A servo motor's resolver lies open at the rear end and needs a lid that keeps out dust and splashed water (IP54). Datum: the joint face on the axis, plus toward the motor.

The shield in front of it has a bore of 108 mm, more than 10 mm deep, with a 20° lead-in for a 2 mm O-ring. Around it are four M4 threads on a 96 mm square, 9.5 mm deep. The resolver, its wires and a plug fill the middle, up to 98 mm across. The shaft's end turns at 4,100 rpm on the axis and comes right up to the joint plane, so the inside must clear it.

Stay within 142 mm square and 10 mm behind the joint, screw heads included. The shield runs at up to 120 °C. There is no load beyond handling. We need 2,500 a year.

The cover is a thin plate with a ring on it, open one way, so it is pressure die cast in A380. Only the joint face and the spigot are turned, from 0.5 mm of stock.

The plate is an octagon of 128 mm, 4 mm thick. Its inside is dished 1.5 mm behind the joint plane. That is the clearance to the turning shaft end, and it leaves a 2.5 mm wall.

The spigot is 8.5 mm long and 0.04 mm under the bore. Its groove is 2.7 mm wide and leaves 1.6 mm for the 2 mm cord, a squeeze of one fifth. Inside, the ring opens to about 100 mm, which clears the wires and keeps roughly 2.6 mm of metal under the groove.

Four plain 4.5 mm holes take the M4 screws. With heads about 3 mm high, the whole stands 7 mm behind the joint.

The model, in CadQuery:

```python
"""Rear cover. Origin: the middle of its joint face."""

import cadquery as cq

LEAD_IN = 0.5  # comes off the spigot's radius at its tip, over the last 1 mm
PLAY = 0.04  # comes off the diameter of a spigot
DIE_DRAFT = 1.5
DIE_STOCK = 0.5
CLEAR = {3: 3.4, 4: 4.5, 5: 5.5, 6: 6.6}  # clearance holes
SPIGOT_L = 8.5
RING_GROOVE_W = 2.7
RING_GROOVE_DEPTH = 1.6
RING_AT = 4
REAR_ROOM_D = 108
COVER, COVER_CORNER, COVER_T, COVER_WALL, COVER_BORE = 128, 17, 4, 2.5, 100
COVER_SQUARE = 96


def turned(points):
    """Half a section, (radius, z), revolved about Z."""
    return cq.Workplane("XZ").polyline(points).close().revolve(360, (0, 0, 0), (0, 1, 0))


def spigot(seat_d, root, way):
    """Outside of a spigot from its root to its tip, with the O-ring's groove and a lead-in."""
    r, floor = (seat_d - PLAY) / 2, seat_d / 2 - RING_GROOVE_DEPTH
    near, far = RING_AT - RING_GROOVE_W / 2, RING_AT + RING_GROOVE_W / 2
    steps = [(r, 0), (r, near), (floor, near), (floor, far), (r, far), (r, SPIGOT_L - 1), (r - LEAD_IN, SPIGOT_L)]
    return [(radius, root + way * z) for radius, z in steps]


def rear_cover_casting():
    """As it leaves the die, which parts on the joint face."""
    s, floor = DIE_STOCK, COVER_WALL - COVER_T
    octagon = (
        cq.Sketch()
        .rect(COVER, COVER)
        .vertices()
        .chamfer(COVER_CORNER)
        .reset()
        .vertices()
        .fillet(3)
        .reset()
    )
    plate = (
        cq.Workplane("XY")
        .placeSketch(octagon)
        .extrude(COVER_T + s, taper=2 * DIE_DRAFT)
        .faces(">Z")
        .edges()
        .fillet(1)
        .rotate((0, 0, 0), (1, 0, 0), 180)
        .translate((0, 0, s))
    )
    # Spigot and dished inside
    boss = turned([(0, 0), (REAR_ROOM_D / 2 + s + 0.25, 0), (REAR_ROOM_D / 2 + s, SPIGOT_L + s), (0, SPIGOT_L + s)])
    dish = (
        turned([(0, floor), (COVER_BORE / 2 - 0.6, floor), (COVER_BORE / 2, SPIGOT_L + s), (0, SPIGOT_L + s)])
        .faces("<Z")
        .edges()
        .fillet(1.5)
    )
    return plate.union(boss).cut(dish)


cover = rear_cover_casting().cut(
    turned([(COVER, 0), *spigot(REAR_ROOM_D, 0, 1), (0, SPIGOT_L), (0, 2 * SPIGOT_L), (COVER, 2 * SPIGOT_L)])
)
cover = (
    cover.copyWorkplane(cq.Workplane("XY"))
    .rarray(COVER_SQUARE, COVER_SQUARE, 2, 2)
    .hole(CLEAR[4])
)

result = cover
```
